This body hangs under a robot's fixed base, turns about a vertical axis (J1) and carries the arm's shoulder joint (J2). 400 a year.

Datum: J1 axis at the J1 reducer's face; x forward, y toward the arm, z up.

- J1 reducer at z = 0: 208 mm pilot, twelve M10 on 232 mm.
- J1 motor from below at z = −99, y = −128: 110 mm pilot, four M8 on 145 mm. Its gear's end bearing is 42 mm across, 47 to 54 mm above that seat.
- A 198 mm gear wheel turns in grease at z = −71 to −59; a fixed 50 mm pipe passes down the axis.
- J2 axis at x = 150, z = −270. Reducer at y = 120: 190 mm pilot, sixteen M8 on 218 mm. Motor at y = 45, as J1's.
- A 32 mm stop pin at x = 175 takes 14 kN.
- The arm's 50 mm buffer, 215 mm from J2 and reaching in to y = 96, must be stopped.
- J2 peak torque 3,060 N m. The arm sweeps past at y = 146.
- A cover over both motors is held by four M5: two in front at x = 255 (y = −74, z = −133 and y = −10, z = −235), two at the rear at x = −68 (y = −160 and −115, z = −88).
- A cable clip plate sits at y = 45 on two M6, at x = −22 and 18, z = −123.

Two drives at right angles, a grease room and two stops have to hold their places in one stiff body. A sand casting in iron does that at 400 a year without costly tooling, and so near the J1 axis its weight costs the drive little.

The gear room is bored to 204 mm, 3 mm clear of the wheel all round. Its floor has a seat for a lip seal on the pipe. A 72 mm port over the J1 motor lets the gear in, and a 42 mm seat above takes its end bearing.

Between the two joints stands a web. It is cored out toward the arm to a plate with two flanks and a rib, all 21 to 25 mm thick, so that it cools evenly. The flanks stand out to y = 108 and overlap the arm's buffer by 12 mm.

The stop pin's socket is 50 mm deep in a boss of its own, so that iron and not a screw takes the bending. Five sides are milled; a core forms the J2 housing and the web's pockets.

The model, in FreeCAD:

```python
"""Turret. The origin lies on the J1 axis, 255 mm above the J1 reducer's face."""

import math
import FreeCAD as App
import Part
from FreeCAD import Vector

PX, NX, PY, NY, PZ, NZ = (Vector(*way) for way in ((1, 0, 0), (-1, 0, 0), (0, 1, 0), (0, -1, 0), (0, 0, 1), (0, 0, -1)))
J2_X, J2_Z = 150, -525
STOCK, DRAFT, LEAD_IN = 3, 1.5, 0.5  # machining stock, degrees of draft, chamfers
NOTCH = 4  # each axis is mastered with a gauge blade, which enters a notch in both of its links at zero
PITCH = {3: 0.5, 4: 0.7, 5: 0.8, 6: 1, 8: 1.25, 10: 1.5, 12: 1.75}
R_EIGHTH, R_EIGHTH_PITCH = 9.728, 0.907  # ISO 7 R1/8 grease inlets
MOTORS = {"J1": {"circle": 145}, "J2": {"circle": 145}}
REDUCERS = {
    "J1": {"pilot": 208, "case_circle": 232, "case_bolts": 12},
    "J2": {"pilot": 190, "case_circle": 218, "case_bolts": 16},
}
STOP_RADIUS = 175
STOP_PIN = 32
STOP_SOCKET = 50
J1_FACE, DECK_TOP, TURRET_PARTING, DECK_Z = -255, -286, -306, -354
J1_GEARS = (2, 31, 97)  # module, motor gear, centre gear
J1_MOTOR_Y = -J1_GEARS[0] * sum(J1_GEARS[1:]) / 2
GEAR_ROOM, GEAR_ROOM_Z = 204, -331
J2_FACE, J2_MOTOR_Y, J2_RING, J2_HAUNCH = 120, 45, 244, (196, -402, 42)
J1_BOSS, DRUM, MOTOR_PAD = 258, 232, 72
APRON = ((-66, 270), (-200, 66), (-313, DECK_TOP))
APRON_FACETS = [("xy", (150, -200), (270, -116)), ("xy", (-66, -170), (-36, -200)), ("yz", (-200, -303), (-172, DECK_TOP))]
APRON_HOLE, APRON_HOLE_ANGLE = (194, -169.2, -295), -55  # a spare M6 in the front facet
WEB = ((-80, 235), (J2_MOTOR_Y - STOCK, 108), (-540, -294))
WEB_FACETS = [("xz", (-69, -344), (21, -500))]  # this flank and the front one stop the J2 buffer
WEB_POCKETS, WEB_FLOOR = [[(-30, -362), (60, -520), (60, -362)], [(82, -500), (212, -500), (212, -322), (106, -322), (82, -380)]], 66
GUSSET = ((238, 257 + STOCK), (-112, 66), (-525, -292))
GUSSET_FACETS = [("yz", (-112, -355), (-18, -525))]
EAR = (246, 42, 46)  # boss for a lifting eye: x, y, diameter
OUTLET = (234, 64, -624)  # grease drain under the J2 housing
COVER_SEATS = (-68, 255)
SHOULDER_FRONT_SCREWS, SHOULDER_REAR_SCREWS = [(-74, -388), (-10, -490)], [(-160, -343), (-115, -343)]
CLIP_PLATE_SCREWS = [(-22, -378), (18, -378)]


def on(point, way):
    """The placement at a point whose z looks along way."""
    x_dir = PX if not way.x else PZ if way.y else PY
    return App.Placement(Vector(point), App.Rotation(x_dir, way.cross(x_dir), way, "ZXY"))


def along(point, way, distance):
    return Vector(point) + way * distance


def polar(radius, angle):
    return Vector(radius * math.cos(math.radians(angle)), radius * math.sin(math.radians(angle)), 0)


def spaced(count, start=0):
    return [start + 360 * k / count for k in range(count)]


def circle_of(centre, way, diameter, angles):
    """The points of a bolt circle."""
    return [on(centre, way).multVec(polar(diameter / 2, a)) for a in angles]


def corners(width, height):
    return [(-width / 2, -height / 2), (width / 2, -height / 2), (width / 2, height / 2), (-width / 2, height / 2)]


def lean(height):
    return abs(height) * math.tan(math.radians(DRAFT))


def hull(discs, inset=0):
    """The outline round discs (u, v, radius), listed anticlockwise."""
    discs = [(Vector(u, v, 0), r - inset) for u, v, r in discs]
    if len(discs) == 1:
        return Part.Wire([Part.makeCircle(discs[0][1], discs[0][0])])
    pairs = list(zip(discs, discs[1:] + discs[:1]))
    normals = [math.degrees(math.atan2((q - p).y, (q - p).x) - math.acos((r - s) / (q - p).Length)) for (p, r), (q, s) in pairs]
    edges = []
    for k, ((p, r), (q, s)) in enumerate(pairs):
        a, b = normals[k - 1], normals[k]
        edges.append(Part.Arc(*(p + polar(r, t) for t in (a, a + (b - a) % 360 / 2, b))).toShape())
        edges.append(Part.makeLine(p + polar(r, b), q + polar(s, b)))
    return Part.Wire(edges)


def prism(plane, outline, start, end):
    solid = Part.Face(outline).translated(PZ * start).extrude(PZ * (end - start))
    return solid.transformed(plane.toMatrix())


def drafted(parting, discs, *levels):
    """The hull of discs, drawn from the parting height to each level with the pattern's draft."""
    return Part.makeLoft([hull(discs, lean(z)).translated(PZ * (parting + z)) for z in sorted({0, *levels})], True, True)


def block(xs, ys, zs):
    return Part.makeBox(xs[1] - xs[0], ys[1] - ys[0], zs[1] - zs[0], Vector(xs[0], ys[0], zs[0]))


def rod(point, way, diameter, start, end):
    return Part.makeCylinder(diameter / 2, end - start).transformed(on(along(point, way, start), way).toMatrix())


def boss(point, way, diameter, height):
    """A cast boss under the point, with stock on its face."""
    cone = Part.makeCone(diameter / 2 + 2 * lean(height), diameter / 2, height + STOCK)
    return cone.transformed(on(along(point, way, -height), way).toMatrix())


def faceted(box, facets, radius, parting=None):
    """A box with facets (a view and two points in it) and rounded edges. Its sides are drafted from the parting height."""
    middle = Vector(*(sum(span) / 2 for span in box))
    units = {"x": PX, "y": PY, "z": PZ}
    sides = [(unit * end, unit * sign) for unit, span in zip(units.values(), box) for end, sign in zip(span, (-1, 1))]
    for view, a, b in facets:
        u, v = (units[c] for c in view)
        point, normal = u * a[0] + v * a[1], (u * (b[1] - a[1]) - v * (b[0] - a[0])).normalize()
        sides.append((point, normal if normal.dot(point - middle) > 0 else normal * -1))
    solid = block(*((lo - 50, hi + 50) for lo, hi in box))
    outside = block((-1000, 1000), (-1000, 1000), (0, 1000))
    for point, normal in sides:
        normals = [normal]
        if parting is not None and abs(normal.dot(PZ)) < 1e-6:
            point = Vector(point.x, point.y, parting)
            normals = [(normal + PZ * (lean(1) * sign)).normalize() for sign in (-1, 1)]
        for n in normals:
            solid = solid.cut(outside.transformed(on(point - n * radius, n).toMatrix())).Solids[0]
    return Part.makeSolid(solid.makeOffsetShape(radius, 1e-4, inter=True).Shells[0])


class Cut:
    def __init__(self, kind, points, way, d, depth=0, over=2 * STOCK, pitch=None):
        self.kind, self.points, self.way, self.d = kind, points, way, d
        self.depth, self.over, self.pitch = depth, over, pitch


def groove_size(cord):
    """Width and depth of an O-ring's groove: 22% squeeze."""
    return round(1.35 * cord, 1), round(0.78 * cord, 2)


def tap_drill(cut):
    """Diameter and full depth of the hole under a thread."""
    pitch = cut.pitch or PITCH[cut.d]
    return round(cut.d - pitch + 0.01, 1), cut.depth + 1.6 * pitch


def face_outline(cut, diameter):
    """The outline round a cut's points, in the plane of the first."""
    to_local = on(cut.points[0], cut.way).inverse()
    spots = [to_local.multVec(Vector(p)) for p in cut.points]
    x, y = sum(p.x for p in spots) / len(spots), sum(p.y for p in spots) / len(spots)
    return hull([(p.x, p.y, diameter / 2) for p in sorted(spots, key=lambda p: math.atan2(p.y - y, p.x - x))])


def removed_by(cut):
    """The solids that a cut takes away."""
    if cut.kind == "face":
        return [prism(on(cut.points[0], cut.way), face_outline(cut, cut.d), -cut.depth, cut.over)]
    r, z = cut.d / 2, -cut.depth
    if cut.kind == "tap":
        core, deep = tap_drill(cut)
        line = [(r, z), (core / 2, z), (core / 2, -deep), (0, -deep - (0.3 * core if core < 20 else 0))]
    else:
        line = {"seat": [(r + LEAD_IN, 0), (r, -LEAD_IN), (r, z), (0, z)],
                "drill": [(r, z), (0, z - 0.6 * r)]}.get(cut.kind, [(r, z), (0, z)])
    line = [(0, cut.over), (line[0][0], cut.over), *line, (0, cut.over)]
    profile = Part.Face(Part.makePolygon([Vector(u, 0, v) for u, v in line]))
    tool = profile.revolve(Vector(0, 0, 0), PZ, 360)
    return [tool.transformed(on(p, cut.way).toMatrix()) for p in cut.points]


def machine(piece, cuts):
    """Takes the cuts out of the piece."""
    for cut in cuts:
        piece = piece.cut(removed_by(cut))
    return piece


def seal_recess(point, way, diameter, cord):
    """The recess for an O-ring round the mouth of a bore."""
    width, deep = groove_size(cord)
    return Cut("bore", [point], way, diameter + 2 * width, deep)


def sealed_seat(point, way, diameter, depth, cord):
    recess = seal_recess(point, way, diameter, cord)
    return [recess, Cut("seat", [along(point, way, -recess.depth)], way, diameter, depth - recess.depth)]


def zero_notch(centre, way, radius, angle, depth=3):
    """A mastering notch, from that radius out through the rim of a face."""
    return Cut("face", [circle_of(centre, way, 2 * r, [angle])[0] for r in (radius, radius + 2 * NOTCH)], way, NOTCH, depth)


def stop_socket(point, way, diameter, depth):
    """The bore that takes a stopper's bending, and the thread of the screw that only keeps it there."""
    return [Cut("seat", [point], way, diameter, depth), Cut("tap", [along(point, way, -depth)], way, 12, 21)]


def motor_screws(joint, point, way):
    return circle_of(point, way, MOTORS[joint]["circle"], spaced(4, 45))


def case_bolts(joint, point, way):
    r = REDUCERS[joint]
    return circle_of(point, way, r["case_circle"], spaced(r["case_bolts"], 180 / r["case_bolts"]))


J1_MOTOR_AT, J2_MOTOR_AT, J2_AT = (0, J1_MOTOR_Y, DECK_Z), (J2_X, J2_MOTOR_Y, J2_Z), (J2_X, J2_FACE, J2_Z)
J1_INLET, J2_INLET = (-72, -30, DECK_Z), (J2_X, 66, J2_Z - J2_RING / 2 + 2)
STOPPER_AT = (STOP_RADIUS, 0, J1_FACE)
TURRET_MOUNTS = [Cut("tap", [(x, y, DECK_TOP) for x, y in ((110, -170), (150, -100), (205, -110), (205, -30))], PZ, 8, 30),
                 Cut("tap", [(x, J2_MOTOR_Y - STOCK, z) for x, z in ((100, -378), (190, -360))], NY, 8, 27),
                 Cut("drill", circle_of(along(J2_AT, PY, STOCK), PY, REDUCERS["J2"]["case_circle"], (22.5, 67.5, 112.5)),
                     PY, 8, 82)]  # for equipment, and for driving the J2 reducer out
TURRET_CUTS = [
    Cut("face", [(0, 0, J1_FACE)], PZ, J1_BOSS + 20), *sealed_seat((0, 0, J1_FACE), PZ, REDUCERS["J1"]["pilot"], 33, 2.5),
    Cut("bore", [(0, 0, J1_FACE - 33)], PZ, GEAR_ROOM, J1_FACE - 33 - GEAR_ROOM_Z), Cut("tap", case_bolts("J1", (0, 0, J1_FACE), PZ), PZ, 10, 18),
    Cut("face", [STOPPER_AT, along(STOPPER_AT, NX, 20)], PZ, 84), *stop_socket(STOPPER_AT, PZ, STOP_PIN, STOP_SOCKET),
    zero_notch((0, 0, J1_FACE), PZ, J1_BOSS / 2 - 4, 90),
    Cut("flat", [(*EAR[:2], DECK_TOP - 2)], PZ, 26, over=10), Cut("tap", [(*EAR[:2], DECK_TOP - 2)], PZ, 10, 18),
    Cut("face", [J2_AT, (J2_X + 20, J2_FACE, J2_Z + 55)], PY, J2_RING + 12),
    *sealed_seat(J2_AT, PY, REDUCERS["J2"]["pilot"], 45, 2.5), Cut("tap", case_bolts("J2", J2_AT, PY), PY, 8, 17),
    zero_notch(J2_AT, PY, J2_RING / 2 - 5, 180),
    Cut("face", [(x, J1_MOTOR_Y + y, DECK_Z) for x, y in corners(110, 110)[:2]] + [(x, 6, DECK_Z) for x in (-90, 90)], NZ, 56),
    Cut("face", [(0, 0, DECK_Z)], NZ, 78),
    *sealed_seat(J1_MOTOR_AT, NZ, 110, 6, 2.5), Cut("bore", [J1_MOTOR_AT], NZ, 72, 45.5), Cut("seat", [along(J1_MOTOR_AT, PZ, 45.5)], NZ, 42, 15.5),
    Cut("tap", motor_screws("J1", J1_MOTOR_AT, NZ), NZ, 8, 15),
    Cut("seat", [(0, 0, DECK_Z)], NZ, 72, 9), Cut("bore", [(0, 0, DECK_Z)], NZ, 58, 25),
    Cut("tap", [J1_INLET], NZ, R_EIGHTH, 11, pitch=R_EIGHTH_PITCH), Cut("drill", [J1_INLET], NZ, 5, 25),
    Cut("flat", [OUTLET], NZ, 34), Cut("tap", [OUTLET], NZ, 8, 13), Cut("drill", [OUTLET], NZ, 6.8, 76),
    Cut("flat", [J2_INLET], NZ, 16), Cut("tap", [J2_INLET], NZ, R_EIGHTH, 11, pitch=R_EIGHTH_PITCH), Cut("drill", [J2_INLET], NZ, 5, 40),
    Cut("face", [(J2_X + x, J2_MOTOR_Y, J2_Z + z) for x, z in corners(94, 94)], NY, 56),
    seal_recess(J2_MOTOR_AT, NY, 110, 2.5), Cut("seat", [along(J2_AT, NY, 45)], PY, 110, 29), Cut("tap", motor_screws("J2", J2_MOTOR_AT, NY), NY, 8, 15),
    Cut("face", [(x, J2_MOTOR_Y, z) for x, z in ((-60, -390), (30, -390), (40, -540), (-60, -540))], NY, 52),
    Cut("tap", [(x, J2_MOTOR_Y, z) for x, z in CLIP_PLATE_SCREWS], NY, 6, 10),
    Cut("face", [(COVER_SEATS[1], y, z) for y, z in ((-110, -340), (60, -340), (18, -515), (-110, -515))], PX, 52, over=18),
    Cut("tap", [(COVER_SEATS[1], y, z) for y, z in SHOULDER_FRONT_SCREWS], PX, 5, 11),
    Cut("face", [(COVER_SEATS[0] - 12, y, DECK_Z) for y in (-190, -104)], NZ, 24, 38),
    Cut("tap", [(COVER_SEATS[0], y, z) for y, z in SHOULDER_REAR_SCREWS], NX, 5, 11.5), Cut("tap", [APRON_HOLE], polar(1, APRON_HOLE_ANGLE), 6, 12),
]


def j2_hollow():
    """What the side core leaves open in the J2 housing."""
    r = REDUCERS["J2"]
    grease_ways = [prism(on(J2_AT, PY), hull([(*port, 10), (0, 0, 24)]), -60, -40) for port in ((80, 22), (0, 80))]
    return [rod(J2_AT, PY, r["pilot"] - 2 * STOCK, -45 + STOCK, 10), rod(J2_AT, PY, 110 - 2 * STOCK, -90, 0), *grease_ways]


def web_pockets():
    pockets = []
    for points in WEB_POCKETS:
        outline = Part.makePolygon([Vector(x, WEB_FLOOR, z) for x, z in points + points[:1]])
        pocket = Part.Face(outline).extrude(PY * (J2_FACE + 2 * STOCK - WEB_FLOOR))
        pocket = pocket.cut(rod(J2_AT, PY, J2_RING, -80, 20)).Solids[0]
        pocket = pocket.makeFillet(10, [e for e in pocket.Edges if e.BoundBox.YLength > 1])
        pocket = pocket.makeFillet(6, [e for e in pocket.Edges if abs(e.CenterOfMass.y - WEB_FLOOR) < 0.01])
        pockets.append(pocket)
    return pockets


def turret_casting():
    deck = DECK_Z - STOCK - TURRET_PARTING
    turret = prism(on((0, 0, 0), NY), hull([(J2_X, J2_Z, J2_RING / 2), J2_HAUNCH]), -J2_FACE - STOCK, STOCK - J2_MOTOR_Y)
    turret = turret.makeFillet(10, [e for e in turret.Edges if abs(e.CenterOfMass.y - (J2_MOTOR_Y - STOCK)) < 0.01])
    turret = turret.fuse(faceted(WEB, WEB_FACETS, 6)).removeSplitter()
    turret = turret.cut(web_pockets())
    drum = drafted(TURRET_PARTING, [(0, 0, DRUM / 2)], deck)
    ear = drafted(TURRET_PARTING, [(*EAR[:2], EAR[2] / 2 + 3)], -5, DECK_TOP + 3 - TURRET_PARTING)
    for body in (
        faceted(APRON, APRON_FACETS, 5, TURRET_PARTING),
        faceted(GUSSET, GUSSET_FACETS, 5),
        drafted(TURRET_PARTING, [(0, 0, J1_BOSS / 2 + 1)], -5, J1_FACE + STOCK - TURRET_PARTING),
        drum.rotated(Vector(0, 0, 0), PZ, 30),  # seam inside the web
        drafted(TURRET_PARTING, [(x, J1_MOTOR_Y + y, 28) for x, y in corners(2 * MOTOR_PAD - 50, 2 * MOTOR_PAD - 52)], deck),
        ear.rotated(Vector(*EAR[:2], 0), PZ, 180),  # seam inside the apron
        drafted(TURRET_PARTING, [(STOP_RADIUS, 0, 31), (J1_BOSS / 2, 0, 22)], -32, J1_FACE + STOCK - TURRET_PARTING),
        boss(OUTLET, NZ, 28, 40),
    ):
        turret = turret.fuse(body).removeSplitter()
    turret = turret.cut(drafted(J1_FACE + STOCK, [(0, 0, GEAR_ROOM / 2 - STOCK)], GEAR_ROOM_Z - J1_FACE))
    turret = turret.cut([*j2_hollow(), rod(J1_MOTOR_AT, PZ, 72 - 2 * STOCK, -10, 20)])
    return turret.removeSplitter()


blank = turret_casting()
cuts = TURRET_MOUNTS + TURRET_CUTS

result = machine(blank, cuts)
Part.show(result)
```
